- Upper half of the right claw of a 13.5 g toy crab: arm, palm, large finger and small finger, all fixed.
- Frame: z 0 is the claw's joint plane, y 0 the body's midline; x to tail, y right, mm.
- The lower half meets it at z 0. Shared outline: arm from x −5.7 to 2.5 at y 16.6, outer elbow at y 35, fingertips near (−29, 8.5) and (−26.5, 8).
- The lower half offers six-sided holes, 1.3 across flats, at (−1.9, 20.6), (−7.6, 31.2), (−19.8, 22.2) and (−27.6, 17.3), at least 2.2 deep.
- The body's wall takes a root between y 15.1 and 16.6, centred at x −1.6: 5.4 wide at z 0, narrowing to 3.9 at z 1.9. The wall's slot fits the neck's lower half and is open above; two tongues under the body's back reach down to 0.1 above the root's flat top.
- Keep it light: the claws already make the toy nose-heavy.
- A fall can put 0.1 J on the finger. Sunlit use to 50 °C.
- 100,000 a year.

Light and tough points to a hollow ABS moulding. The arm and palm are cored to a wall of about 1 mm; the thin ends of the fingers stay solid. The tool parts at the joint plane, so the hollow and the pins come straight out.

Four pins, 1.4 mm across, stand 1.6 mm beyond the joint. They are 0.1 mm thicker than the flats of their holes, so they grip while cement sets, and their ends are chamfered by 0.3 mm to start easily. Three stand on stems that carry the press load to the roof; the fourth stands on the solid finger.

The root carries the upper half of the six-sided neck. The lower half's sloping flanks sit in the wall's slot, and the tongues over this half's flat top keep them there, which stops the claw from turning.

The large finger is scooped on its inner side, which leaves the small finger standing clear of it. A groove 0.15 mm high runs along the joint and ends before the fingertips.

The part in build123d (millimetres):

```python
"""Right claw top."""

import functools
import itertools
import math
from build123d import *

DRAFT = 1
CRUSH = 0.1  # by which a round pin is larger than the flats of its six-sided hole
LEAD_IN = 0.3
REVEAL, REVEAL_DEPTH = 0.15, 0.3  # the fine groove along each seam
CLAW_FULLNESS = 2.2
ARM_X, ARM_ROOT_Y = -1.6, 16.6
ARM = ((2.5, ARM_ROOT_Y, -5.7, ARM_ROOT_Y, 3.4), (2.4, 19, -5.7, 18.8, 3.4), (1.9, 22.4, -6.0, 21.6, 3.5),
       (1.1, 26.2, -6.8, 24.5, 3.6), (0.3, 29.6, -7.7, 27.3, 3.7))
CUFF = (-0.7, 30.1, -7.4, 28.1, 3.2)
HAND = ((-1.0, 27.2, -6.4, 25.0, 3.0), (-0.9, 30.1, -7.0, 26.3, 3.5), (-1.9, 33.1, -7.4, 27.0, 3.7),
        (-5.3, 35.2, -7.9, 27.3, 3.8), (-10.2, 35.1, -8.5, 26.7, 4.0), (-15.0, 33.5, -9.6, 24.9, 4.6),
        (-18.8, 31.0, -11.3, 22.1, 5.3), (-22.5, 27.9, -13.2, 19.1, 5.8), (-25.7, 24.5, -15.7, 16.1, 5.9),
        (-28.4, 20.8, -19.2, 13.7, 5.3), (-30.2, 16.8, -22.9, 12.1, 4.3), (-30.9, 13.2, -25.8, 10.6, 3.2),
        (-30.5, 10.5, -27.2, 9.3, 2.1), (-29.9, 9.2, -27.8, 8.8, 1.4), (-29.2, 8.5, -28.4, 8.4, 0.5))
SCOOP = ((-0.5, (-18.6, 11.4), ((-23.9, 16.6), (-26.0, 14.2), (-27.2, 11.9), (-27.8, 9.8), (-27.9, 7.5))),
         (2.8, (-18.3, 11.7), ((-24.8, 17.7), (-27.1, 14.9), (-28.4, 12.2), (-28.9, 9.8), (-28.9, 7.5))),
         (6.0, (-18.0, 12.0), ((-27.3, 20.4), (-30.0, 16.7), (-31.4, 13.0), (-31.6, 9.8), (-31.3, 7.5))))
PALM_EDGE_R, PALM_EDGE_AT = 1, (-22, 15, 5)  # the rounded end of the palm
THUMB = ((-22.7, 17.6, -19.9, 15.3, 2.6), (-23.8, 15.2, -21.2, 12.9, 2.4), (-24.6, 12.8, -22.5, 10.6, 2.0),
         (-25.9, 10.6, -24.0, 9.0, 1.6), (-26.7, 9.3, -25.2, 8.2, 1.1), (-26.8, 8.5, -26.2, 8.1, 0.5))
CLAW_ROOM = ((1.4, 17.8, -4.6, 17.8, 2.4), (0.9, 22.2, -5.0, 21.7, 2.5), (0.0, 26.2, -5.7, 25.0, 2.5),
             (-1.8, 30.1, -6.3, 27.1, 2.5), (-3.2, 32.9, -7.0, 28.0, 2.6), (-6.1, 34.3, -7.9, 28.4, 2.8),
             (-10.1, 34.1, -9.1, 27.6, 3.0), (-14.5, 32.6, -10.4, 25.6, 3.6), (-18.2, 30.2, -12.1, 22.8, 4.3),
             (-21.7, 27.2, -13.9, 19.8, 4.8), (-24.3, 24.6, -15.9, 17.4, 4.9), (-26.6, 21.6, -18.6, 15.2, 4.2))
CLAW_PINS = ((-1.9, 20.6, 2.3), (-7.6, 31.2, 2.6), (-19.8, 22.2, 4.6), (-27.6, 17.3, 2.2))  # x, y and the depth of the hole
GROOVE_END_Y = 10.5  # the seam's groove runs out before the finger's tip
PIN_D, PIN_L, PIN_STEM_D, PIN_BOSS_D = 1.4, 1.6, 1.6, 3.3
NECK_W, NECK_H, NECK_L, NECK_LEAN = 5.4, 1.9, 1.5, 22  # six-sided, so that the claw can't turn


def oval(a, b, half, fullness):
    """An upright section of a limb, from edge a to edge b, with a narrow flat underneath."""
    power = lambda v: math.copysign(abs(round(v, 9)) ** (2 / fullness), v)
    turns = [k * math.pi / 8 for k in range(1, 16)]
    points = [(a + b) / 2 + (a - b) / 2 * power(math.sin(t)) - Vector(0, 0, half * power(math.cos(t))) for t in turns]
    return Face(Wire([Edge.make_spline(points, parameters=list(range(len(points)))), Edge.make_line(points[-1], points[0])]))


def evenly(rails, count):
    """Points at even steps along smooth rails through the given ones: a loft through uneven sections bulges."""
    rungs = list(zip(*rails))
    run = [0, *itertools.accumulate(sum((q - p).length for p, q in zip(a, b)) for a, b in zip(rungs, rungs[1:]))]
    curves = [Edge.make_spline(rail, parameters=run).geom_adaptor() for rail in rails]
    return [[Vector(curve.Value(run[-1] * k / (count - 1))) for curve in curves] for k in range(count)]


def stations(rows):
    """The outer and the inner edge of a claw's rows at even steps; z is the half thickness."""
    return evenly([[Vector(row[k], row[k + 1], row[4]) for row in rows] for k in (0, 2)], 3 * len(rows) - 4)


def ovals(rows):
    return [oval(Vector(a.X, a.Y), Vector(b.X, b.Y), a.Z, CLAW_FULLNESS) for a, b in stations(rows)]


def press_hole(pin_d, depth):
    """The hole for a pressed pin, upward from its lead-in. The pin crushes the six flats; the corners take the cement and spare the boss."""
    r = (pin_d - CRUSH) / 2
    with BuildPart() as hole:
        with BuildSketch():
            RegularPolygon(r, 6, major_radius=False)
        extrude(amount=depth)
        Cone(r + LEAD_IN, r - LEAD_IN, 2 * LEAD_IN, align=(Align.CENTER, Align.CENTER, Align.MIN))
    return hole.part


def neck_corners(play=0.0):
    half, high = NECK_W / 2 + play / math.cos(math.radians(NECK_LEAN)), NECK_H + play
    top = half - high * math.tan(math.radians(NECK_LEAN))
    return [(ARM_X + u, 0, w) for u, w in ((half, 0), (top, high), (-top, high), (-half, 0), (-top, -high), (top, -high))]


@functools.cache
def neck(play=0.0):
    """The six-sided root of the right claw, which lies in the shell's wall."""
    with BuildPart() as root:
        with BuildSketch(Plane.XZ.offset(-ARM_ROOT_Y - 0.5)):
            Polygon(*[(u, w) for u, _, w in neck_corners(play)], align=None)
        extrude(amount=NECK_L + 0.5 + 2 * play, dir=(0, -1, 0))
    return root.part


@functools.cache
def claw_skin():
    """The outside of the right claw, above its seam."""
    scoop = []
    for z, palm, finger in SCOOP:
        start, edge = Vector(*palm, z), [Vector(x, y, z) for x, y in finger]
        corner = Vector(palm[0], finger[-1][1], z)
        scoop.append(Face(Wire([Edge.make_line(start, edge[0]), Edge.make_spline(edge, parameters=list(range(len(edge)))),
                                Edge.make_line(edge[-1], corner), Edge.make_line(corner, start)])))
    with BuildPart() as claw:
        loft(ovals(HAND))
        split(bisect_by=Plane.XY.offset(SCOOP[0][0] / 2))
        loft(scoop, mode=Mode.SUBTRACT)
        fillet(claw.edges().sort_by_distance(PALM_EDGE_AT)[0], PALM_EDGE_R)
        loft(ovals(THUMB))
        loft(ovals(ARM))
        loft(ovals((ARM[-1], CUFF)))
        add(neck())
        split(bisect_by=Plane.XY)
    return claw.part


def claw_land(rows, inset):
    """The land on which the claw's halves meet: the outline of rows, drawn in from both edges."""
    outer, inner = [], []
    for a, b in stations(rows):
        a, b = Vector(a.X, a.Y), Vector(b.X, b.Y)
        outer.append(a + (b - a).normalized() * inset)
        inner.append(b + (a - b).normalized() * inset)
    return Face(Wire([Edge.make_spline(outer), Edge.make_line(outer[-1], inner[-1]), Edge.make_spline(inner[::-1]), Edge.make_line(inner[0], outer[0])]))


@functools.cache
def claw_half(upper):
    """A hollow half of the right claw, seam down: the upper one has the pins, the lower one their holes."""
    with BuildPart() as room:
        loft(ovals(CLAW_ROOM))
        with BuildSketch(Plane.XY.offset(-1)):
            with Locations(*[pin[:2] for pin in CLAW_PINS]):
                Circle((PIN_STEM_D if upper else PIN_BOSS_D) / 2)
        extrude(amount=7, taper=-DRAFT, mode=Mode.SUBTRACT)
    with BuildPart() as half:
        add(claw_skin())
        if upper:
            with BuildPart(mode=Mode.SUBTRACT):  # the groove of the seam; the land runs on to the tips of finger and thumb
                with Locations((0, GROOVE_END_Y, 0)):
                    Box(100, 50, 2 * REVEAL, align=(Align.CENTER, Align.MIN, Align.CENTER))
                for rows, inset in (((*ARM, CUFF), REVEAL_DEPTH), (HAND, REVEAL_DEPTH), (THUMB, -REVEAL_DEPTH)):
                    extrude(claw_land(rows, inset), amount=1, both=True, mode=Mode.SUBTRACT)
                add(neck(), mode=Mode.SUBTRACT)
        add(room.part, mode=Mode.SUBTRACT)
        for x, y, depth in CLAW_PINS:
            with Locations((x, y)):
                if upper:
                    Cylinder(PIN_D / 2, 2 * PIN_L)
                else:
                    add(press_hole(PIN_D, depth), mode=Mode.SUBTRACT)
        if upper:
            chamfer(half.edges().group_by(Axis.Z)[0], LEAD_IN)
    return half.part


result = claw_half(True)
```
